Wrist cables leave a pipe on the axis of a robot's forearm, as a bundle 12 mm thick. The forearm turns ±200°, and the cables take that as twist behind this point, so the bundle must be held near the axis: 208 mm ahead of the hub's face, with its centre 10 mm off the axis.

The hub turns with the forearm. Its flat front face has M4 threads 31.5 mm from the axis, 15° to each side of the direction in which the bundle is offset. A bush 29 mm across stands 4 mm proud of it, on the axis.

The holder must also locate a 12 mm thick foam disc, 146 mm ahead of the face. The disc's opening is 13 mm wide and reaches from 4 to 19 mm off the axis, for bundle and holder together. Afterwards the forearm, a tube of 82 mm bore, slides over everything. Cables touch the part; 400 a year.

A long finger on a small foot is one strip with one bend, so I cut it from 3 mm DC01 sheet and bend it 90°.

The finger's inner face lies 16 mm off the axis. Half the 12 mm bundle takes 6 of that, which puts its centre at 10 mm, and the finger clears the bush by 1.5 mm. The foot turns outwards onto the hub, under two M4 screws. Its rounded corners stay within 39 mm of the axis, so the 41 mm radius of the forearm passes over them.

For the first 140 mm beyond the bend the finger is 38 mm wide, for stiffness. There it steps down to 14 mm. The foam disc is pushed on against that step and grips the narrow part in its 13 mm opening. Near the tip, two notches 8 mm long hold the cable tie at 208 mm from the hub.

The piece is tumbled, to take the edges off for the cables, and zinc plated.

CAD program (build123d, mm):

```python
"""Tie tongue. x runs along J4, the forearm's axis; the hub's face lies at x = 212, and the cables are offset toward +y."""

import math
from typing import NamedTuple
from build123d import *

STOCK = 3  # on cast faces that are machined
LEAD = 0.5  # lead-in chamfer
LOW_STEP = 0.6  # a turned step that is no higher is a taper
FIT = 0.04  # play of a pilot, off the shaft
GAP = 0.4  # between the fixed and the turning parts of a unit
TIE_NOTCH = 8  # wide enough for a 7.6 mm cable tie
PITCH = {3: 0.5, 4: 0.7, 5: 0.8, 6: 1, 8: 1.25, 10: 1.5}
CLEAR = {3: 3.4, 4: 4.5, 5: 5.5, 6: 6.6, 8: 9, 10: 11}
SINK = {3: 6, 4: 8, 5: 10, 6: 11, 8: 14, 10: 17}


def top(z, x=0, y=0):
    return Plane((x, y, z), (1, 0, 0), (0, 0, 1))


def front(x, y=0, z=0):
    return Plane((x, y, z), (0, 1, 0), (1, 0, 0))


def polar(r, angle):
    return r * math.cos(math.radians(angle)), r * math.sin(math.radians(angle))


def both(half):
    """Corners or spots above the x axis, with their mirror images below it."""
    return [(x, -y, *rest) for x, y, *rest in half] + [c for c in half[::-1] if c[1]]


def notched(middle, wide, waist, tie, tip):
    """Corners round the end of a tongue that points along y, with a notch in each side in which a cable tie sits."""
    side = [(wide / 2, tie - TIE_NOTCH / 2, 1), (waist / 2, tie - TIE_NOTCH / 2, 1), (waist / 2, tie + TIE_NOTCH / 2, 1), (wide / 2, tie + TIE_NOTCH / 2, 1), (wide / 2, *tip)]
    return [(middle + x, y, r) for x, y, r in side] + [(middle - x, y, r) for x, y, r in side[::-1]]


class Seat(NamedTuple):
    """A bored seat under its mouth; cored: the diameter that is open before."""
    plane: Plane
    d: float
    depth: float
    cored: float = 0
    lead: float = LEAD


class Pad(NamedTuple):
    """A round face, machined down to the plane."""
    plane: Plane
    d: float
    cored: float = 0
    high: float = STOCK


class Undercut(NamedTuple):
    """The far side of a flange, faced in to a diameter."""
    plane: Plane
    d: float
    wide: float


class Flat(NamedTuple):
    """A face or pocket, machined down to the plane."""
    plane: Plane
    corners: list
    high: float = STOCK


class Groove(NamedTuple):
    """One pass of a cutter along the plane's x axis: a keyseat or channel, or without a width the 90 degree notch of a zero mark."""
    plane: Plane
    start: float
    stop: float
    depth: float = 1.5
    width: float = 0


class Holes(NamedTuple):
    """Drilled holes; with a pitch they are tapped to depth and drilled to drilled."""
    plane: Plane
    spots: list
    d: float
    depth: float
    pitch: float = 0
    drilled: float = 0
    sink: tuple = ()
    reamed: bool = False


class Screws(NamedTuple):
    """A screwed joint: the plane is the face of the tapped piece, grip what lies under the heads."""
    plane: Plane
    spots: list
    m: int
    length: int
    grip: float
    button: bool = False

    def tapped(self, plane=None):
        depth = math.ceil(self.length - self.grip + 2 * PITCH[self.m])
        return Holes(plane or self.plane, self.spots, self.m, depth, PITCH[self.m], depth + 2 * PITCH[self.m])

    def clear(self, plane=None, sunk=0):
        return Holes((plane or self.plane).offset(self.grip + sunk), self.spots, CLEAR[self.m], self.grip + sunk + 0.5, sink=(SINK[self.m], sunk) if sunk else ())


class Turned(NamedTuple):
    """A round piece along z: outside and inside as (diameter, z where it ends); cone: the length of a lip seal's lead-in at its top, or if negative at its bottom; steps as low as taper are tapers."""
    outer: list
    inner: list = ()
    start: float = 0
    edge: float = LEAD
    cone: float = 0
    taper: float = LOW_STEP


class Flange(NamedTuple):
    """A flange on the edge a to b of a sheet. Its corners, holes and lips are measured along that edge and out from the bend; a lip's angle counts the other way round."""
    a: tuple
    b: tuple
    angle: float
    corners: list
    holes: list = ()
    lips: list = ()


class Sheet(NamedTuple):
    """A sheet on a plane; holes are (x, y, diameter), windows lists of corners."""
    plane: Plane
    t: float
    corners: list
    holes: list = ()
    flanges: list = ()
    windows: list = ()


J4_FACE = 97
J4_SHAFT = 44
J4_OUTPUT = Turned([(J4_FACE - FIT, 25)], [(J4_SHAFT + 2 * GAP, 25)], 2 + GAP)
J4_SEAT = 176
J4_OUT = J4_SEAT + J4_OUTPUT.outer[-1][1]
HUB_FACE = 11
TONGUE, TONGUE_ROOT, TONGUE_T, TONGUE_W, TONGUE_Y = 210, 140, 3, 14, 16
TONGUE_SCREWS = Screws(front(J4_OUT + HUB_FACE), both([polar(31.5, 15)]), 4, 8, TONGUE_T)
TIE_TONGUE = Sheet(  # holds the wrist cables far enough in for J4's twist
    TONGUE_SCREWS.plane, TONGUE_T, [(TONGUE_Y + 2 * TONGUE_T, -19, 0), (36, -19, 6), (36, 19, 6), (TONGUE_Y + 2 * TONGUE_T, 19, 0)], [(x, y, CLEAR[4]) for x, y in TONGUE_SCREWS.spots],
    [Flange((TONGUE_Y + 2 * TONGUE_T, 19), (TONGUE_Y + 2 * TONGUE_T, -19), 90,
            [(0, 0, 0), (38, 0, 0), (38, TONGUE_ROOT, 3), (19 + TONGUE_W / 2, TONGUE_ROOT, 1), *notched(19, TONGUE_W, 9, TONGUE - 8, (TONGUE, 2)), (19 - TONGUE_W / 2, TONGUE_ROOT, 1), (0, TONGUE_ROOT, 3)])])


def outline(corners, inset=0):
    """A face through corners (x, y, radius) that run anticlockwise, moved in by inset."""
    points, arcs = [Vector(x, y) for x, y, _ in corners], []
    for k, p in enumerate(points):
        a, b = (p - points[k - 1]).normalized(), (points[(k + 1) % len(points)] - p).normalized()
        side, in_a, in_b = math.copysign(1, a.cross(b).Z), Vector(-a.Y, a.X), Vector(-b.Y, b.X)
        r = side * max(corners[k][2] - side * inset, 1) if corners[k][2] else 0
        centre = p + (in_a + in_b) * ((inset + r) / (1 + a.dot(b)))
        arcs.append([centre - n * r for n in (in_a, (in_a + in_b).normalized(), in_b)])
    edges = []
    for k, arc in enumerate(arcs):
        edges.append(Edge.make_line(arcs[k - 1][2], arc[0]))
        if corners[k][2]:
            edges.append(Edge.make_three_point_arc(*arc))
    return Face(Wire(edges))


def disc(d):
    return Face(Wire.make_circle(d / 2))


def prism(plane, face, low, high):
    return Solid.extrude(plane.offset(low) * face, plane.z_dir * (high - low))


def revolved(points, plane=Plane.XY):
    """The solid that points (radius, z) sweep about the plane's normal."""
    return plane * Solid.revolve(Face(Wire.make_polygon([(r, 0, z) for r, z in points])), 360, Axis.Z)


def groove_cutter(groove):
    with BuildPart() as cut:
        for z in (-groove.depth, 2):
            with BuildSketch(top(z, (groove.start + groove.stop) / 2)):
                SlotCenterToCenter(groove.stop - groove.start, groove.width or 2 * (z + groove.depth) + 0.1)
        loft()
    return groove.plane * cut.solid()


def cutters(features):
    """The metal that seats, pads, flats, grooves and holes take away."""
    solids = []
    for f in features:
        if isinstance(f, Flat):
            solids.append(prism(f.plane, outline(f.corners), 0, f.high + 1))
        elif isinstance(f, Pad):
            solids.append(prism(f.plane, disc(f.d), 0, f.high + 1))
        elif isinstance(f, Undercut):
            solids.append(revolved([(f.d / 2, 0), (f.d, 0), (f.d, -f.wide), (f.d / 2, -f.wide)], f.plane))
        elif isinstance(f, Groove):
            solids.append(groove_cutter(f))
        elif isinstance(f, Seat):
            mouth = [(f.d / 2, -f.lead), (f.d / 2 + f.lead + 0.2, 0.2)] if f.lead else [(f.d / 2, 0.2)]
            solids.append(revolved([(0, -f.depth), (f.d / 2, -f.depth), *mouth, (0, 0.2)], f.plane))
        else:
            r, core, end = f.d / 2, drill_size(f) / 2, f.drilled or f.depth
            shank = [(0, -end - 0.6 * core), (core, -end)] + ([(core, -f.depth), (r, -f.depth)] if f.drilled else [])
            mouth = [(r, -f.sink[1]), (f.sink[0] / 2, -f.sink[1]), (f.sink[0] / 2, 1)] if f.sink else [(r, 1)]
            hole = revolved((shank if r else []) + mouth + [(0, 1)])
            solids += [f.plane.location * Pos(x, y) * hole for x, y in f.spots]
    return solids


def drill_size(holes):
    return round(holes.d - holes.pitch + 0.01, 1) if holes.pitch else round(holes.d, 1) - (0.2 if holes.d < 13 else 0.25) * holes.reamed


def flange_frames(sheet, flange):
    """The axis of a flange's bend, and its plane before bending. The inner radius is one thickness."""
    along = (Vector(flange.b) - Vector(flange.a)).normalized()
    return Axis((*flange.a, 2 * sheet.t if flange.angle > 0 else -sheet.t), -along), Plane((*flange.a, sheet.t), along, (0, 0, -1))


def pierced(corners, holes, windows=()):
    return Face(outline(corners).outer_wire(), [Pos(x, y) * Wire.make_circle(d / 2) for x, y, d in holes] + [outline(w).outer_wire() for w in windows])


def sheet_piece(sheet, tapped=()):
    leaves = [sheet_piece(Sheet(flange_frames(sheet, f)[1], sheet.t, f.corners, f.holes, f.lips)) for f in sheet.flanges]
    with BuildPart() as piece:
        add(prism(sheet.plane, pierced(sheet.corners, sheet.holes, sheet.windows), 0, sheet.t))
        for flange, leaf in zip(sheet.flanges, leaves):
            axis, _ = flange_frames(sheet, flange)
            root = Face(Wire.make_polygon([(*flange.a, 0), (*flange.b, 0), (*flange.b, sheet.t), (*flange.a, sheet.t)]))
            add(sheet.plane * Solid.revolve(root, abs(flange.angle), axis if flange.angle > 0 else -axis))
            add(sheet.plane * leaf.solid().rotate(axis, flange.angle))
        if tapped:
            add(cutters(tapped), mode=Mode.SUBTRACT)
    return piece.part


sheet = TIE_TONGUE
tapped = ()

leaves = [sheet_piece(Sheet(flange_frames(sheet, f)[1], sheet.t, f.corners, f.holes, f.lips)) for f in sheet.flanges]
with BuildPart() as piece:
    add(prism(sheet.plane, pierced(sheet.corners, sheet.holes, sheet.windows), 0, sheet.t))
    for flange, leaf in zip(sheet.flanges, leaves):
        axis, _ = flange_frames(sheet, flange)
        root = Face(Wire.make_polygon([(*flange.a, 0), (*flange.b, 0), (*flange.b, sheet.t), (*flange.a, sheet.t)]))
        add(sheet.plane * Solid.revolve(root, abs(flange.angle), axis if flange.angle > 0 else -axis))
        add(sheet.plane * leaf.solid().rotate(axis, flange.angle))
    if tapped:
        add(cutters(tapped), mode=Mode.SUBTRACT)

result = piece.part
```
